The robot's nose shows a glowing bar, lit by one lamp inside the controller behind it. Please design the piece that brings the light forward.

Datum: the body's centre line, heights above the hip axis, distances forward of the body's middle.
- Nose panel: window 24.5 × 5 mm, corners R2.2, centred at height 32.2. The wall is 2.2 mm thick fore and aft. On the centre line its outer face lies at 63.6, 65.2 and 66.7 mm for heights 29.7, 32.2 and 34.7, and it bows back sideways at about R100. The bar must lie flush with it.
- Controller end: face at 51 mm, with a lamp slot 11 × 2.6 mm at height 29.8. The controller is lifted out straight upward, so nothing may enter the slot.

The piece goes in from behind and must not push out under a finger. Indoor use. 20,000 a year.

The light has to cross about 14 mm and spread from a small slot to a wide bar, so I make bar and light pipe in one piece of injection-moulded PC.

The bar is 24.4 × 4.9 mm, which leaves 0.05 mm per side in the window, and its front follows the panel's curve. Behind the panel a 27.5 × 7.4 mm flange overlaps the window by 1.5 mm at the ends and 1.2 mm above and below. It stops the bar from coming out forward and gives the glue a seat. A finger pushes the bar inward, where the glue alone holds it: 30 N at one end of the bar pull at the seat of about 80 mm² with 1.1 MPa at most, and an acrylic glue for PC bears several times that. The flange is about 1.3 mm thick fore and aft, or 1.1 mm square to its leaning face, and curved like the panel's back, so it lies flat on it.

The pipe runs back at height 30 and ends about 0.6 mm before the controller, which can then lift out freely. From about 23 mm wide at the flange it narrows by 39° per side, and above and below by 1°, to about 9.5 × 1.7 mm at the lamp, so it draws from the core and its end lies within the slot's outline.

The pipe widens because a straight one would leave the bar's ends dark. In PC the light stays within about 39° of the pipe's axis, so from a pipe 10 mm wide it spreads by only 2.8 mm per side over the last 3.5 mm: about 15.5 of the bar's 24.4 mm would be lit, and some 4.5 mm at each end would stay dark. In the widening pipe it spreads all the way from the lamp end. Over the 11 mm to the bar's ends that is 8.9 mm per side, so it covers about 27 mm and reaches the whole bar. The ends glow more faintly than the middle, as only the most slanting light reaches them.

The bar's front is matt, spark-eroded in the mould to about Ra 3 µm, so that it scatters the light. It leans by about 32°, and if it were clear it would throw much of the slanting light back inside. The pipe's faces are polished.

The model, in FreeCAD:

```python
"""Nose light. Light guide: it carries the light of a lamp in the controller's end to the bar in the nose."""

import math
import FreeCAD as App
import Part
from FreeCAD import Vector

DRAFT = 1
COWL = ((10, 41.8, 59.5, 51.6, 2), (22.5, 43.8, 64.4, 55, 2), (35, 45.8, 67.6, 56.6, 2), (39.5, 46, 68, 56.2, 2), (42.8, 43.6, 67.9, 55.8, 2), (47, 38.9, 67.2, 55.4, 2))
NOSE = ((-13, 41.8, 57, 49.6, 2), (0, 41.8, 57.6, 50, 2), *COWL[:5])
NOSE_W, NOSE_TOP, NOSE_R, NOSE_T, NOSE_DISH, NOSE_BLEND = 29, 39.4, 11, 2.2, 3.6, 12
NOSE_LIGHT = (24.5, 5, 32.2)
CASE_Y = 51
LIGHT_BAR = (40, 2.6, 29.8)  # the controller's light slots: length of those in its flanks, height, z; the lamp slot at the nose is 11 long
PIPE = ((9.5, CASE_Y + 0.6), (24, 60.5))  # width and distance forward, at the lamp and just inside the flange; it widens by 39 degrees per side, as light does in PC


def rounded_bar(w, h, r, z):
    """A bar along y, centred on x = 0 and the given z, with its four long edges rounded."""
    box = Part.makeBox(w, 20, h, Vector(-w / 2, -70, z - h / 2))
    return box.makeFillet(r, [e for e in box.Edges if e.BoundBox.YLength > 19])


def pipe_plan():
    """The light pipe from above: it widens from the lamp to the flange, and runs on straight inside that."""
    (lamp, back), (wide, front) = PIPE
    points = [(-wide / 2, -66), (wide / 2, -66), (wide / 2, -front), (lamp / 2, -back), (-lamp / 2, -back), (-wide / 2, -front)]
    return Part.Face(Part.makePolygon([Vector(x, y, 25) for x, y in points + points[:1]]))


def pipe_side():
    """The light pipe from the side: it narrows toward the lamp by the draft."""
    x, z = -(PIPE[1][0] + 1) / 2, LIGHT_BAR[2] + 0.2
    front = 2.2 / 2
    back = front - (65 - CASE_Y) * math.tan(math.radians(DRAFT))
    points = [(-65, z - front), (-CASE_Y, z - back), (-CASE_Y, z + back), (-65, z + front)]
    return Part.Face(Part.makePolygon([Vector(x, y, v) for y, v in points + points[:1]]))


def even(rows, count=13):
    """Rows at even steps, on curves that pass through the given ones and never overshoot them."""
    steps = [math.dist(a[:3], b[:3]) for a, b in zip(rows, rows[1:])]
    rates = [[(v - u) / h for u, v in zip(a, b)] for a, b, h in zip(rows, rows[1:], steps)]
    slopes = [rates[0], *([2 * p * q / (p + q) if p * q > 0 else 0 for p, q in zip(a, b)] for a, b in zip(rates, rates[1:])), rates[-1]]
    out = []
    for i in range(count):
        s, k = i * sum(steps) / (count - 1), 0
        while k < len(steps) - 1 and s > steps[k]:
            s, k = s - steps[k], k + 1
        t, h = s / steps[k], steps[k]
        out.append([(1 + 2 * t) * (1 - t) ** 2 * a + t * (1 - t) ** 2 * h * p + t * t * (3 - 2 * t) * b + t * t * (t - 1) * h * q for a, b, p, q in zip(rows[k], rows[k + 1], slopes[k], slopes[k + 1])])
    return out


def nose_depth(x, z):
    """The nose is dished: flush with the cowl at its seam, and blended to its full depth further in."""
    u, v = abs(x) - NOSE_W + NOSE_R, z - NOSE_TOP + NOSE_R
    inside = NOSE_R - math.hypot(max(u, 0), max(v, 0)) - min(max(u, v), 0)
    t = min(max((inside - 1) / NOSE_BLEND, 0), 1)
    return NOSE_DISH * t * t * (3 - 2 * t)


def nose_form():
    sections = []
    for z, w, middle, flank, _ in even(NOSE, 19):
        bow = (w * w + (middle - flank) ** 2) / (2 * (middle - flank))
        front = [Vector(x, bow - math.sqrt(bow * bow - x * x) - middle + nose_depth(x, z), z) for x in range(-32, 33, 4)]
        back = Part.makePolygon([front[-1], Vector(32, -40, z), Vector(-32, -40, z), front[0]])
        curve = Part.BSplineCurve()
        curve.interpolate(Points=front, Parameters=[k / 16 for k in range(17)])
        sections.append(Part.Wire([curve.toShape(), *back.Edges]))
    return Part.makeLoft(sections, True, False, False, 8)


nose = nose_form()


def nose_skin(back):
    return nose.translated(Vector(0, back, 0))


w, h, z = NOSE_LIGHT
guide = rounded_bar(w - 0.1, h - 0.1, 2.15, z).common(nose)  # the bar; its front is matt
guide = guide.cut(nose_skin(NOSE_T + 0.5))

flange = rounded_bar(w + 3, h + 2.4, 2.5, z).common(nose_skin(NOSE_T + 0.03))
flange = flange.cut(nose_skin(NOSE_T + 1.3))
guide = guide.fuse(flange).removeSplitter()

pipe = pipe_side().extrude(Vector(PIPE[1][0] + 1, 0, 0))  # the pipe
pipe = pipe.common(pipe_plan().extrude(Vector(0, 0, 10)))
pipe = pipe.common(nose_skin(NOSE_T + 0.6))
guide = guide.fuse(pipe).removeSplitter()

result = guide
Part.show(result)
```
